Design the boom that carries a model helicopter's tail rotor. Measure from the rear edge of the fuselage frames.

A split block grips the boom from 0.5 to 19.5 mm ahead of that edge, and the tail housing grips it from 213 to 219 mm behind. Servo clamps, rod guides and a brace clamp sit between. All of them are made to grip 8 mm. A drive belt runs inside, both strands together needing a clear circle of 6.5 mm. Its pulleys leave room from 32 mm ahead to 231 mm behind.

The belt is tensioned by drawing the boom back a little in the front block. The tail rotor, 235 mm behind, pushes sideways with up to 1.1 N either way. Every gram back here has to be balanced in the nose, and the boom is the part that customers break most. 2,000 a year, plus spares.

A breakable part should be cheap, so the boom is drawn 6063-T6 tube, sawn to length and anodised, with no holes. Every fitting clamps on its outside, and nothing weakens it.

The clamps fix 8 mm outside. The wall is 0.5 mm, which leaves a 7 mm bore and 0.25 mm round the belt; a 1 mm wall would foul it.

The section modulus is π (8⁴ − 7⁴) / (32 × 8) = 20.8 mm³. Without help from the braces, 1.1 N at 235 mm gives 12 MPa and bends the tail aside by about 0.8 mm. The tube weighs 11.8 mm² × 240 mm × 2.7 g/cm³ = 7.6 g.

At 240 mm it ends flush with the tail housing and reaches 21 mm ahead of the frame's edge. That is 1.5 mm more than the front block needs, so the block still has its full grip after the belt is tensioned.

CAD program (build123d, mm):

```python
"""Tail boom, along z: z = 0 is its rear end, 219 mm behind the frames' rear edge, and the nose lies toward -z."""

from build123d import *

BOOM_D = 8
BOOM_WALL = 0.5
BOOM_LENGTH = 240


def half_section(points):
    """The (radius, z) outline of a turned shape."""
    with BuildSketch(Plane.XZ) as section:
        Polygon(*points, align=None)
    return section.sketch


def ring_section(bore_d, outer_d, z0, z1):
    return half_section([(bore_d / 2, z0), (outer_d / 2, z0), (outer_d / 2, z1), (bore_d / 2, z1)])


with BuildPart() as boom:
    revolve(ring_section(BOOM_D - 2 * BOOM_WALL, BOOM_D, -BOOM_LENGTH, 0), Axis.Z)

result = boom.part
```
